A chiller's steel top has a round filling hole, 100 across. We need the lid for it, 1,000 a year. Users take it off with a screwdriver to add water, so it gets wet and is handled often.

Take the hole's centre as datum, x to the right and y to the rear. The top is flat there. Two M4 nuts sit under it at x 0, y −73 and y 63. The top's left edge is at x −77. The tank's cap ends 3.5 below the top's surface. The lid must be earthed through whatever holds it, and it should match the painted cabinet.

This can be a flat plate: the cap stays below the surface, so nothing calls for a raised lid. I cut it by laser from 1.2 mm hot-dip galvanised sheet, DX51D+Z275, and powder coat it like the cabinet, after a pretreatment made for zinc.

At 125 × 150 mm it overlaps the hole by 12.5 mm at the sides and by at least 20 mm in front and behind, and it stays 14.5 mm inside the top's left edge. The length comes from the nuts, which lie 136 mm apart: each hole's centre has 7 mm of plate beyond it. Corners of 30 mm radius leave no points to catch a sleeve.

The two holes are 4.5 mm, enough play for M4 screws. The coat is masked at their seats, so that the screw heads touch bare zinc and earth the lid without a wire. In plain DC01 this wouldn't last: the bare seats would rust where water is spilt, and rust under the heads can break the earth path. That is why the sheet is galvanised: its zinc of about 0.02 mm a side stays on the masked seats.

The model, in CadQuery:

```python
"""Fill hatch, of galvanised sheet DX51D+Z275. Its two screws earth it; their seats are left free of powder, and keep their zinc.

Drawn where it lies on the cabinet: the filling hole's centre is at x -82, y 165, and the top's surface at z 559.
"""

import cadquery as cq

HEIGHT = 559
SKIN = 1.2
HATCH = (125, 150)
HATCH_R = 30
HATCH_Y = 160
CLEAR_M4 = 4.5
TANK_X = -82

HATCH_SCREWS = [(0, s * 68) for s in (-1, 1)]

result = (
    cq.Workplane("XY", origin=(TANK_X, HATCH_Y, HEIGHT))
    .rect(*HATCH)
    .extrude(SKIN)
    .edges("|Z")
    .fillet(HATCH_R)
    .faces(">Z")
    .workplane(origin=(TANK_X, HATCH_Y, HEIGHT + SKIN))
    .pushPoints(HATCH_SCREWS)
    .hole(CLEAR_M4)
)
```
